One panel carries a robot's electrical units, 5.4 kg, behind its lift column; 100 a year. Coordinates are x from the centre and height above the floor. It bolts to two uprights with M4 threads at x ±62, heights 340, 600, 880, 1080 and 1280. Room: x ±142, heights 320 to 1308.

Each unit has two M4 screws, level with its centre and this far either side: contactors (−95, 520) and (0, 520), 29; precharge (−100, 578), 29; fuses (10, 578), 32; relay (90, 540), 41; converters (−95, 660) and (0, 660), 32; drive (95, 680), 27; computer (5, 810), 82; resistor (0, 915), 77. A circuit board has M3 screws at x −104, −20, 64, heights 364 and 476. Cabinet posts, M4: (±125, 360), (±125, 990). Cable-chain bracket, M4, from the front: (−124, 813), (−100, 813). Cable bundles up to 40 mm cross at (104, 400), (−112, 900), (105, 950).

Converters, computer and braking resistor give off heat, so I want metal behind them that spreads it: 5052 aluminium, laser-cut flat, tapped in a jig and powder-coated.

The thickness follows from the threads. At 4 mm, an M4 thread has more than five turns, enough for units that weigh 5.4 kg all together. Every unit then screws on from one side, with no nuts to reach behind the panel.

The panel is 280 mm wide and runs from 322 to 1,307 mm, which leaves 2 mm beside the column and a little above and below. Ten clearance holes of 4.5 mm fix it to the uprights. They also let the whole panel be wired on the bench and fitted in one go.

The three cable openings are 44 mm across, so a rubber lining fits round each bundle and keeps it off the cut edge.

The part in OpenSCAD (millimetres):

```openscad
/* Rear panel. Flat, with the robot's Z along Y. */

$fn = 96;
eps = 0.01;

CLEAR_4 = 4.5;  // clearance hole, ISO 273

RAIL_X = 62;
CHAIN_X = -112;
CHAIN_END = 30;

HEAD_PLATE = [1308, 1320];
PANEL_HALF = 140;
PANEL_T = 4;
PANEL_SCREWS = [340, 600, 880, 1080, 1280];
PANEL_WAY = 44;
PANEL_R = 3;
DECK_TOP = 320;
PANEL_Z = [DECK_TOP + 2, HEAD_PLATE[0] - 1];
CABINET_POSTS = [for (x = [-125, 125], z = [360, 990]) [x, z]];
PANEL_HOLES = [[104, 400], [CHAIN_X, 900], [105, 950]];
FIXED_END = [CHAIN_X, 835];
POWER_HOLES = [for (x = [-84, 0, 84], y = [-56, 56]) [x, y]];

// A bought box, held by two screws through its feet: size, places
UNITS = [
    [[44, 60, 62], [[-95, 520], [0, 520]]],  // Contactor
    [[44, 28, 40], [[-100, 578]]],           // Precharge unit
    [[50, 28, 30], [[10, 578]]],             // Fuse block
    [[68, 100, 112], [[90, 540]]],           // Safety relay
    [[50, 110, 100], [[-95, 660]]],          // Converter 24 V
    [[50, 110, 100], [[0, 660]]],            // Converter 12 V
    [[40, 110, 90], [[95, 680]]],            // Lift drive
    [[150, 120, 70], [[5, 810]]],            // Computer
    [[140, 36, 22], [[0, 915]]],             // Braking resistor
];

POWER_PLACE = [-20, 420];

chain_end_screws = [for (x = [-12, 12]) FIXED_END + [x, -(CHAIN_END + 14) / 2]];
unit_screws = [
    for (unit = UNITS, spot = unit[1], side = [1, -1])
        spot + [side * (unit[0][0] / 2 + 7), 0]
];
panel_screws = [for (x = [-RAIL_X, RAIL_X], z = PANEL_SCREWS) [x, z]];

module holes(d, depth, places) {
    for (p = places)
        translate([p[0], p[1], -eps])
            cylinder(d = d, h = depth + 2 * eps);
}

module rounded(u, v, r) {
    offset(r = r)
        offset(delta = -r)
            translate([u[0], v[0]])
                square([u[1] - u[0], v[1] - v[0]]);
}

difference() {
    linear_extrude(PANEL_T)
        rounded([-PANEL_HALF, PANEL_HALF], PANEL_Z, PANEL_R);

    holes(CLEAR_4, PANEL_T, panel_screws);
    holes(PANEL_WAY, PANEL_T, PANEL_HOLES);
    holes(4, PANEL_T, unit_screws);
    holes(4, PANEL_T, concat(CABINET_POSTS, chain_end_screws));
    holes(3, PANEL_T, [for (p = POWER_HOLES) POWER_PLACE + p]);
}
```
